- Forms the top and right side of a 38 L hydraulic oil tank; another part forms the bottom and left side, and flat plates close the ends.
- Outside: 275 mm wide, 485 mm high, 297 mm between the end plates.
- Datum: front left bottom corner; sizes run rearward, then to the right.
- On top: threaded bosses with 45 mm spigots for the return filter at (188, 215) and the breather at (188, 60); a clean-out ring of 100 mm bore at (85, 138).
- In the right side: a sight glass boss, same spigot, 85 mm rearward and 430 mm up.
- Oil to 75 °C, no pressure, constant shaking.
- One per tank, 150 tanks a year.

With one bend this sheet makes two walls, and its partner makes the other two. Only two long corners are left to weld and test for leaks, where four flat walls would have four.

The top runs the full 275 mm and lies over the partner's upright edge, so the two locate each other before welding. S235 at 3 mm is thicker than the oil asks: a full tank presses with 4 kPa at the bottom and bends the side to about 18 MPa. The extra is for welding the bosses without burning through, and for carrying a shaking filter.

All openings are cut by laser in the flat. The three boss holes are 45.2 mm, so the spigots drop in and hold their place for welding. The 100 mm opening matches the clean-out ring's bore and leaves no step to trap dirt.

CAD program (CadQuery, mm):

```python
"""Tank top."""

import cadquery as cq

TANK_L = 297
TANK_W = 275
TANK_H = 485
TANK_T = 3
FILTER = (188, 215)
BREATHER = (188, 60)
SIGHT_GLASS = (85, 430)
CLEAN_OUT = (85, 138)
CLEAN_OUT_BORE = 100
TANK_BOSS_D = 50

BOSS_HOLE = TANK_BOSS_D - 4.8
BEND_R = 4  # inside the bend

bend = BEND_R + TANK_T

# The section of the folded sheet: up the outside of the back, over the top, and back along the inside
half = (
    cq.Workplane("YZ")
    .moveTo(TANK_W, 0)
    .lineTo(TANK_W, TANK_H - bend)
    .tangentArcPoint((TANK_W - bend, TANK_H), relative=False)
    .lineTo(0, TANK_H)
    .lineTo(0, TANK_H - TANK_T)
    .lineTo(TANK_W - bend, TANK_H - TANK_T)
    .tangentArcPoint((TANK_W - TANK_T, TANK_H - bend), relative=False)
    .lineTo(TANK_W - TANK_T, 0)
    .close()
    .extrude(TANK_L)
)

top = cq.Workplane("XY", origin=(0, 0, TANK_H))
back = cq.Workplane("XZ", origin=(0, TANK_W, 0))

result = (
    half
    .cut(top.pushPoints([FILTER, BREATHER]).circle(BOSS_HOLE / 2).extrude(-TANK_T))
    .cut(top.center(*CLEAN_OUT).circle(CLEAN_OUT_BORE / 2).extrude(-TANK_T))
    .cut(back.center(*SIGHT_GLASS).circle(BOSS_HOLE / 2).extrude(TANK_T))
)
```
